- Joins a printed wheel to a gearmotor's shaft. Two per robot, eight a year.
- Shaft: 10 mm, ending 20 from the gearbox face, with a 12 mm step up to 3 from that face. A 3 by 3 by 14 key stands 1.2 proud. M4 thread in the end.
- Wheel: a plastic web 12 thick seats 20 from the gearbox face, with an 18.2 bore and four M4 by 20 countersunk screws on a 30 circle.
- A 16 mm end washer and its screw must clamp the hub axially.
- A fixed bracket fills the space up to 10 from the gearbox face, apart from a 25 mm bore round the shaft.
- Peak torque 2.5 Nm, both ways. The wheel must run true.

A true wheel needs bore and seat square to each other, so this is a turned part, in 6061, with a broached keyway. At 2.5 Nm the key sees 2,500/5 = 500 N. On its straight 11 mm and 1.2 of height that is 38 MPa, easy for the alloy.

An 18 mm nose reaches back through the bracket's bore to the shaft's step, with 3.5 clear all round. The flange is 40 across and 9 thick, which leaves 1 mm to the bracket and takes the 8 mm of wheel screw that come through the web.

In front, an 18 mm spigot centres the wheel. It stands 5 proud of the shaft's end, so the end washer bears on the hub and not on the shaft, and the screw pulls the hub hard against the step. The keyway leaves 2.4 of wall in the nose.

The part in FreeCAD (millimetres):

```python
"""Wheel hub. Keyed to the shaft, and drawn against its step by the end screw; z = 0 is the face that carries the rim."""

from math import cos, radians, sin

import FreeCAD as App
import Part
from FreeCAD import Vector

SHAFT_D = 10
SHAFT_L = 20
SHAFT_STEP = (12, 3)
KEY, KEY_DEPTHS = (3, 14), (1.8, 1.4)                        # DIN 6885: width and length; depths in shaft and hub
HUB_D, HUB_T, HUB_PCD, HUB_SPIGOT, HUB_NOSE_D = 40, 9, 30, (18, 5), 18
HUB_L = SHAFT_L - SHAFT_STEP[1] + HUB_SPIGOT[1]


def on_circle(r, count, start):
    return [(r * cos(radians(start + k * 360 / count)), r * sin(radians(start + k * 360 / count))) for k in range(count)]


WHEEL_SCREWS = on_circle(HUB_PCD / 2, 4, 45)

top = HUB_SPIGOT[1]
bottom = top - HUB_L

spigot = Part.makeCylinder(HUB_SPIGOT[0] / 2, HUB_SPIGOT[1])
flange = Part.makeCylinder(HUB_D / 2, HUB_T, Vector(0, 0, -HUB_T))
nose = Part.makeCylinder(HUB_NOSE_D / 2, -bottom, Vector(0, 0, bottom))
hub = spigot.multiFuse([flange, nose]).removeSplitter()

# both ends, and both edges of the flange
rims = [e for e in hub.Edges if isinstance(e.Curve, Part.Circle)]
hub = hub.makeChamfer(0.5, [
    e for e in rims
    if abs(e.Curve.Center.z - bottom) < 1e-4
    or abs(e.Curve.Center.z - top) < 1e-4
    or abs(e.Curve.Radius - HUB_D / 2) < 1e-4
])

bore_r = SHAFT_D / 2 + 0.01
bore = Part.makeCylinder(bore_r, 2 * HUB_L, Vector(0, 0, -HUB_L))
lead_in = Part.makeCone(bore_r + 0.3, bore_r, 0.3, Vector(0, 0, bottom))
keyway = Part.makeBox(SHAFT_D / 2 + KEY_DEPTHS[1], KEY[0], 2 * HUB_L, Vector(0, -KEY[0] / 2, -HUB_L))
screws = [Part.makeCylinder(2, 2 * HUB_L, Vector(x, y, -HUB_L)) for x, y in WHEEL_SCREWS]
for tool in [bore, lead_in, keyway, *screws]:
    hub = hub.cut(tool)

result = hub.removeSplitter()
Part.show(result)
```
